This is the finned body of a 3.8 kW servo motor, 268 mm long between two end shields. Measured from its front face, it holds a steel core 130 ±0.055 mm across from 50 to 190 mm against 100 Nm, with the core at 105 °C and the body at 90 °C. An 8 mm pin enters the core from above at 62 mm. Each shield centres with a rim 130.94 mm across and 8 mm long, carrying an O-ring. Four M8 rods on a 156 mm circle, the first 56° above horizontal, pass from shield to shield. M10 mounting screws on a 165 mm circle at 45° are put in behind the front shield. On top, 76 mm above the axis, two terminal boxes centred at 42 and 234 mm each need four M4 threads, 48 mm along by 36 mm across, and a 21 mm lead hole 8 mm forward and 8 mm to the right, seen from the front. Each box also has two tabs, 33.2 to 35.9 mm to either side of the middle, that reach 3.2 mm below the flat top. An M8 lifting eye with 13 mm of thread stands at 135 mm, on two 2 mm washers. A blower behind sends air forward along the outside. 2,500 a year.

The section is constant and wants long ribs along the air, so it is an extrusion in 6063-T6, and 2,500 a year pay for the die. The side ribs reach 82.5 mm from the axis; the thin ones are 1.8 mm thick. The die also forms the rod channels, 9 mm wide, and open corners that let an M10 head and its key in.

The core seat is bored to 129.82 ±0.02 mm. Cold, the core is gripped with 0.18 mm; at the running temperatures 0.09 mm is left. The smallest core in the largest bore keeps only 0.015 mm. Reckoned with a 5 mm wall all round, that presses with 0.6 MPa and holds some 340 Nm at a friction of 0.15. Roughness can take much of this, but the pin alone can carry the 100 Nm, which load it with 1.5 kN. The wall under the deepest groove is just under 5 mm, which limits a tighter fit. The bore stays at 128 mm behind the core and forms the shoulder it is pushed up to.

Both ends are turned to 131 mm for 9 mm, with a lead-in for the O-rings. The pin's hole, the box threads, the lead holes and the eye's thread are all drilled from the flat top. The eye's hole meets the core 11 mm down, so the eye needs its washers: 9 mm of thread then holds, and its end stays 2 mm clear of the core.

The part in CadQuery (millimetres):

```python
"""Housing, with its front face on z = 0, z to the rear and y up.

Names that end in _AT are stations from the front shield's mounting face, 19 mm ahead of the housing's front face.
"""

import math
import cadquery as cq

FRAME = 165
LUG_T = 19
MOUNT_SEAT_D = 17
TIE_PCD, TIE_ANGLE = 156, 56
RIM_D = 131
RIM_L = 8
LEAD_IN = 0.5
HOUSING_AT, HOUSING_L, HOUSING_TOP = LUG_T, 268, 76
SIDE_RIBS = [(0, 2.5, 72.5), (6.6, 8.4, 72.5), (12, 13.8, 72.5), (17.4, 19.2, 72), (23, 27.6, 64), (34.6, 39.4, 72), (45.1, 46.9, 75)]
TOP_RIBS = [(0, 24.5, 66), (30, 33, 66.5), (37, 40, 71.5), (46.5, 49, 71.5)]
CHANNEL = [(75, 50), (81.5, 50), (81.5, 52), (79.5, 53.8), (42, 46.5), (57, 73.5), (55, 76), (52, 76), (52, 71.5)]
RIB_EDGE = 0.6
HOUSING_BORE, TIE_CHANNEL_D = 128, 9
EYE_AT = 154
STACK_AT, SHEET, SHEETS = 69, 0.5, 280
STACK_L = SHEET * SHEETS
STATOR_D = 130
STATOR_SHRINK = 0.18
LOCK_D = 8
LOCK_AT = 81
LOCK_PLAY = 0.1
POWER_BOX_AT, SIGNAL_BOX_AT = 61, 253
FOOT_SCREWS = (48, 36)
LEAD_HOLE = (-8, -8)
LEAD_WAY_D = 21
TAP_DRILL = {2.5: 2.05, 3: 2.5, 4: 3.3, 5: 4.2, 8: 6.8, 12: 10.5, 16: 14.5, 20: 18.5}
FOOT_THREAD = (4, 8.5, 10)


def polar(radius, angle):
    return radius * math.cos(math.radians(angle)), radius * math.sin(math.radians(angle))


def circle_of(pcd, count, first=0):
    return [polar(pcd / 2, first + 360 * k / count) for k in range(count)]


def corners_of(length, width):
    return [(-length / 2, -width / 2), (length / 2, -width / 2), (length / 2, width / 2), (-length / 2, width / 2)]


def lean(angle, depth):
    return depth * math.tan(math.radians(angle))


TIE_HOLES = circle_of(TIE_PCD, 4, TIE_ANGLE)
FOOT_HOLES = corners_of(*FOOT_SCREWS)


def round_piece(*corners):
    """A round piece about z, from half its section through corners (radius, z)."""
    return cq.Workplane("XZ").polyline(corners).close().revolve(360, (0, 0, 0), (0, 1, 0))


def blind_thread(size, thread, drilled):
    """The room of a tapped blind hole, from its mouth at z = 0 down to the drill's point."""
    core = TAP_DRILL[size] / 2
    return round_piece((0, 0), (size / 2, 0), (size / 2, -thread), (core, -thread), (core, -drilled), (0, -drilled - lean(20, core)))


def housing_profile():
    """The extruded section: ribs, four open corner channels, the bore and eight channels for tie rods."""
    quarter = []
    for k, (start, end, root) in enumerate(SIDE_RIBS):
        quarter += [(SIDE_RIBS[k - 1][2], start), (FRAME / 2, start)] * bool(k) + [(FRAME / 2, end), (root, end)]
    quarter += CHANNEL
    for k, (start, end, root) in reversed(list(enumerate(TOP_RIBS))):
        quarter += [(end, root), (end, HOUSING_TOP)] + [(start, HOUSING_TOP), (start, TOP_RIBS[k - 1][2])] * bool(k)
    half = quarter + [(-x, y) for x, y in reversed(quarter)]
    corners = half + [(-x, -y) for x, y in half]
    # The innermost corners are the roots of the four channels
    channel_roots = cq.selectors.BoxSelector((-45, -50, -1), (45, 50, 1))
    return (
        cq.Sketch()
        .face(cq.Wire.makePolygon([cq.Vector(x, y, 0) for x, y in corners], close=True))
        .vertices(-channel_roots)
        .fillet(RIB_EDGE)
        .reset()
        .vertices(channel_roots)
        .fillet(MOUNT_SEAT_D / 2)
        .reset()
        .circle(HOUSING_BORE / 2, mode="s")
        .push(TIE_HOLES + [(-x, y) for x, y in TIE_HOLES])
        .circle(TIE_CHANNEL_D / 2, mode="s")
        .reset()
    )


def housing_top(station, x=0, y=0):
    """A place on the housing's top, in the coordinates of the top plane."""
    return station + x - HOUSING_AT, y


STATOR_SEAT_D, STATOR_SEAT_L = STATOR_D - STATOR_SHRINK, STACK_AT + STACK_L - HOUSING_AT
RIM_SEAT_L = RIM_L + 1

rim, seat = RIM_D / 2, STATOR_SEAT_D / 2
housing = cq.Workplane("XY").placeSketch(housing_profile()).extrude(HOUSING_L)
# The stator is shrunk in from the front, up to the shoulder
housing = housing.cut(round_piece((0, 0), (rim + LEAD_IN, 0), (rim, 3 * LEAD_IN), (rim, RIM_SEAT_L), (seat, RIM_SEAT_L + 2), (seat, STATOR_SEAT_L), (0, STATOR_SEAT_L)))
housing = housing.cut(round_piece((0, HOUSING_L), (rim + LEAD_IN, HOUSING_L), (rim, HOUSING_L - 3 * LEAD_IN), (rim, HOUSING_L - RIM_SEAT_L), (0, HOUSING_L - RIM_SEAT_L)))

top = cq.Workplane("ZX", origin=(0, HOUSING_TOP, 0))
foot_thread = blind_thread(*FOOT_THREAD).val()
for box in (POWER_BOX_AT, SIGNAL_BOX_AT):
    housing = housing.cut(top.pushPoints([housing_top(box, *LEAD_HOLE)]).circle(LEAD_WAY_D / 2).extrude(-20))
    housing = housing.cut(
        top.pushPoints([housing_top(box, *hole) for hole in FOOT_HOLES])
        .eachpoint(lambda place: foot_thread.moved(place), useLocalCoordinates=True)
    )
# for the stator's pin, under the power box
housing = housing.cut(top.pushPoints([housing_top(LOCK_AT)]).circle((LOCK_D + LOCK_PLAY) / 2).extrude(-20))
housing = housing.cut(top.pushPoints([housing_top(EYE_AT)]).circle(8 / 2).extrude(-20))

result = housing
```
